- Sides and front of a vacuum oven's cabinet: 480 wide, 395 deep, 416 high. 2,000 a year.
- Datum: middle of the front face's lower edge.
- Base: lips 22 wide; M4 at x ±228, y 76, 188, 319.
- Deck on top: 440 wide, from y 3; M4 at x ±212, y 47.5, 347.5. Beside it, the head's 19 mm flanges; M4 at x ±226, y 68, 365.
- Rear cover: M4 at x ±231, z 38, 208, 378.
- Chamber, centred at z 190, slid over from the front: flange 324 x 294 (R32); insulation 417 wide, from y 13 where below z 2. A hot neck, 305 x 275, stays in the opening.
- Right side, on a welded-in post: hinges, M5, y 14, z 55 and 325, each also ±36; buffers, M4, y 40, z 25, 85, 295, 355.
- Left side: latch keeper, M5, y 20 and 56, z 190.
- Door: 9 kg.

I wrap both sides and the front from one sheet of 1 mm DC01, so the front corners have no seams. It is laser cut, bent, and powder coated after its inner reinforcements are welded in.

The back stays open between two 17 mm lips. That leaves 446 mm, and the shell slides over the 417 mm insulation. The front opening is 327 x 297 mm, 1.5 mm larger all round than the chamber's flange. Once the shell is in place, 11 mm of air separates it from the hot neck.

The side flanges on top are 36 mm wide: 19 for the head, 16 under the deck's edge and 1 between them. The front's upper flange reaches back 19 mm and supports the deck there. Its lower one is only 12 mm, as the insulation at that height starts at 13.

In the flanges, 5.4 mm holes take pressed-in M4 nuts, because 1 mm of sheet holds under two turns of thread.

CAD program (CadQuery, mm):

```python
"""Shell. Both sides and the front in one wrap. Origin: middle of the front's lower edge."""

import cadquery as cq

WIDTH = 480
DEPTH = 395
SIDE, MID_Y = WIDTH / 2, DEPTH / 2
FOOT_H = 25
BASE_H = 30
SHELL_H = 416
SHELL_Z = FOOT_H + BASE_H
SHEET = 1
FOLD = 2 * SHEET  # outside radius of a casing bend
CORNER_GAP = 0.15
M4_CLEAR = 4.5
M5_CLEAR = 5.5
CLINCH = {3: (4.2, 6.3, 1.5), 4: (5.4, 7.9, 2), 6: (8.7, 11, 4)}  # hole, body, height
BASE_LIP, SHELL_TOP_LIP, SHELL_REAR_LIP, HEAD_LIP = 22, 36, 17, 19
POST_W = 56
SHELL_MID = SHELL_Z + SHELL_H / 2
RING_Y = (38, 188)  # the base's rails, and the chamber's rings of stiffeners over them
SHELL_SCREW_X = SIDE - 12
SHELL_SCREW_Y = 76
SHELL_SCREWS = [(s * SHELL_SCREW_X, y) for s in (-1, 1) for y in (SHELL_SCREW_Y, RING_Y[1], DEPTH - SHELL_SCREW_Y)]  # x, y
DECK_SCREWS = [(s * (SIDE - 28), MID_Y + k * 150) for s in (-1, 1) for k in (-1, 1)]  # x, y
HEAD_SCREWS = [(s * (SIDE - 14), y) for s in (-1, 1) for y in (POST_W + 12, DEPTH - 30)]  # x, y
COVER_SCREWS = [(s * (SIDE - 9), SHELL_MID + k * 170) for s in (-1, 1) for k in (-1, 0, 1)]  # x, z
AXIS_Z = 245  # middle of chamber, door, window and latch
ROOM_W = 300
ROOM_H = 270
ROOM_R = 20
FLANGE_W = 12
NECK_GAP = 1.5
PLATE_PITCH = 36
THREE_HOLES, TWO_HOLES = (-PLATE_PITCH, 0, PLATE_PITCH), (-PLATE_PITCH / 2, PLATE_PITCH / 2)
HINGE_Z, HINGE_SCREW_Y = (AXIS_Z - 135, AXIS_Z + 135), 14
HINGE_SCREW_Z = [z + up for z in HINGE_Z for up in THREE_HOLES]
BUFFER_Y = 40
BUFFER_Z = [z + s * 30 for z in HINGE_Z for s in (-1, 1)]
KEEPER_Y = 38


def level(z):
    """Sketch in x, y; extrudes upward."""
    return cq.Workplane("XY", origin=(0, 0, z))


def front(y):
    """Sketch in x, z; extrudes toward the viewer."""
    return cq.Workplane("XZ", origin=(0, y, 0))


def side(x):
    """Sketch in y, z; extrudes to the right."""
    return cq.Workplane("YZ", origin=(x, 0, 0))


def rounded(width, height, radius):
    """A rectangle with rounded corners."""
    return cq.Sketch().rect(width, height).vertices().fillet(radius)


def tube(plane, width, height, length):
    """Sheet folded all the way round, by its outside sizes."""
    inside = plane.placeSketch(rounded(width - 2 * SHEET, height - 2 * SHEET, FOLD - SHEET)).extrude(length)
    return plane.placeSketch(rounded(width, height, FOLD)).extrude(length).cut(inside)


def mouth(beyond=0):
    """The chamber's opening, grown by so much all round."""
    return rounded(ROOM_W + 2 * beyond, ROOM_H + 2 * beyond, ROOM_R + beyond)


def drilled(plane, places, d, depth):
    """Round holes at places on a sketch plane, reaching depth to both sides of it."""
    return plane.pushPoints(places).circle(d / 2).extrude(depth, both=True)


# front and sides, open at the rear between the lips
shell = tube(level(FOLD).center(0, MID_Y), WIDTH, DEPTH, SHELL_H - 2 * FOLD).cut(
    cq.Workplane("XY", origin=(0, DEPTH, SHELL_H / 2)).box(2 * (SIDE - SHELL_REAR_LIP), 2 * SHEET, SHELL_H)
)

# the sides' flanges, below and above
flanges = tube(front(DEPTH - FOLD).center(0, SHELL_H / 2), WIDTH, SHELL_H, DEPTH - 2 * FOLD)
for z, lip in ((0, BASE_LIP), (SHELL_H, SHELL_TOP_LIP)):
    flanges = flanges.cut(cq.Workplane("XY", origin=(0, MID_Y, z)).box(2 * (SIDE - lip), DEPTH, 2 * SHEET))
shell = shell.union(flanges)

for z, way, lip, beside in ((0, 1, 12, BASE_LIP), (SHELL_H, -1, HEAD_LIP, SHELL_TOP_LIP)):  # the front's flanges, between those of the sides
    flange = (
        side(0)
        .moveTo(0, z + way * 2 * FOLD)
        .lineTo(0, z + way * FOLD)
        .tangentArcPoint((FOLD, z), relative=False)
        .lineTo(lip, z)
        .lineTo(lip, z + way * SHEET)
        .lineTo(FOLD, z + way * SHEET)
        .tangentArcPoint((SHEET, z + way * FOLD), relative=False)
        .lineTo(SHEET, z + way * 2 * FOLD)
        .close()
        .extrude(SIDE - beside - SHEET, both=True)
    )
    corners = (
        cq.Workplane("XY", origin=(0, SHEET / 2, z + way * (FOLD + CORNER_GAP) / 2))
        .pushPoints([(s * (SIDE - (beside + FOLD) / 2), 0) for s in (-1, 1)])
        .box(beside - FOLD, SHEET, FOLD - CORNER_GAP)
    )
    shell = shell.union(flange).union(corners)

# the chamber's flange passes without touching
shell = shell.cut(
    front(SHEET).center(0, AXIS_Z - SHELL_Z).placeSketch(mouth(FLANGE_W + NECK_GAP)).extrude(SHEET)
)

shell = (
    shell
    .cut(drilled(level(0), SHELL_SCREWS, CLINCH[4][0], SHEET))
    .cut(drilled(level(SHELL_H), DECK_SCREWS + HEAD_SCREWS, CLINCH[4][0], SHEET))
    .cut(drilled(front(DEPTH), [(x, z - SHELL_Z) for x, z in COVER_SCREWS], CLINCH[4][0], SHEET))
    .cut(drilled(side(SIDE), [(HINGE_SCREW_Y, z - SHELL_Z) for z in HINGE_SCREW_Z], M5_CLEAR, SHEET))
    .cut(drilled(side(SIDE), [(BUFFER_Y, z - SHELL_Z) for z in BUFFER_Z], M4_CLEAR, SHEET))
    .cut(drilled(side(-SIDE), [(KEEPER_Y + y, AXIS_Z - SHELL_Z) for y in TWO_HOLES], M5_CLEAR, SHEET))
)

result = shell
```
